- Carries the rotor of a drone's propeller motor. The propeller hub is screwed to the rotor's aluminium cap, so drive torque does not pass through this part.
- Datum: the cap's top face; distances downward on the axis.
- Cap bore: 12.00 mm, from 0 to 8, with a 13 mm countersink at the top. It must never come loose.
- Two 12 mm ball bearings: 8 to 14 and 24 to 30, with a loose spacer between.
- A DIN 471 circlip for 12 mm shafts, 1 mm thick, goes under the lower bearing.
- A fixed floor lies at 34.
- Above the cap, the hub has a recess 3 mm deep, 15.4 across at its mouth, to be centred on this part.
- Thrust: 150 N upward, at up to 4,200 rpm. Wet air and crop chemicals.

Thrust pulls the cap upward, and a press fit alone should not carry it. So the shaft has a head, 15 mm across and 2 mm high, above the cap. Outside the countersink it bears on 44 mm²: 150 N gives 3.4 MPa. The same head centres the propeller hub.

From there down the shaft is 12.04 mm in the cap, a firm press, and 12.01 mm in the bearings, a light one. The step lets the bearing end pass the cap's bore with only 0.01 mm of interference.

The circlip groove is 11.5 mm across and 1.1 wide. It reaches 0.1 mm past the bearing's face, so the clip can bear on the ring. The end is 33 mm down, 1 mm off the floor.

Stainless 303 resists the spray and cuts freely; all diameters are turned in one chucking, so they run true.

The model, in FreeCAD:

```python
"""Motor shaft. Z points up along its axis; the cap's top face, the brief's datum, lies at z = 44 (BELL_TOP)."""

import FreeCAD as App
import Part
from FreeCAD import Vector

POD_TOP = 10
STATOR_Z = 14
CARRIER_TOP = 36
BEARING = (12, 24, 6)
BELL_TOP = 44


def turned(profile):
    """Revolves (radius, height) points about the Z axis."""
    points = [Vector(r, 0, z) for r, z in profile]
    section = Part.Face(Part.makePolygon(points + points[:1]))
    return section.revolve(Vector(0, 0, 0), Vector(0, 0, 1), 360)


SHAFT_END, SHAFT_HEAD, CLIP_GROOVE = POD_TOP + 1, (15, 2), (11.5, 1.1)  # the groove of DIN 471 for a 12 mm shaft
SHAFT_JOURNAL, SHAFT_SEAT = BEARING[0] + 0.01, BEARING[0] + 0.04


def make_motor_shaft():
    r, seat, groove = SHAFT_JOURNAL / 2, SHAFT_SEAT / 2, STATOR_Z - CLIP_GROOVE[1] + 0.1
    return turned([
        (0, SHAFT_END),
        (r - 0.4, SHAFT_END),
        (r, SHAFT_END + 0.4),
        (r, groove),
        (CLIP_GROOVE[0] / 2, groove),
        (CLIP_GROOVE[0] / 2, groove + CLIP_GROOVE[1]),
        (r, groove + CLIP_GROOVE[1]),
        (r, CARRIER_TOP),
        (seat, CARRIER_TOP + 0.5),
        (seat, BELL_TOP),
        (SHAFT_HEAD[0] / 2, BELL_TOP),
        (SHAFT_HEAD[0] / 2, BELL_TOP + SHAFT_HEAD[1]),
        (0, BELL_TOP + SHAFT_HEAD[1]),
    ])


result = make_motor_shaft()
Part.show(result)
```
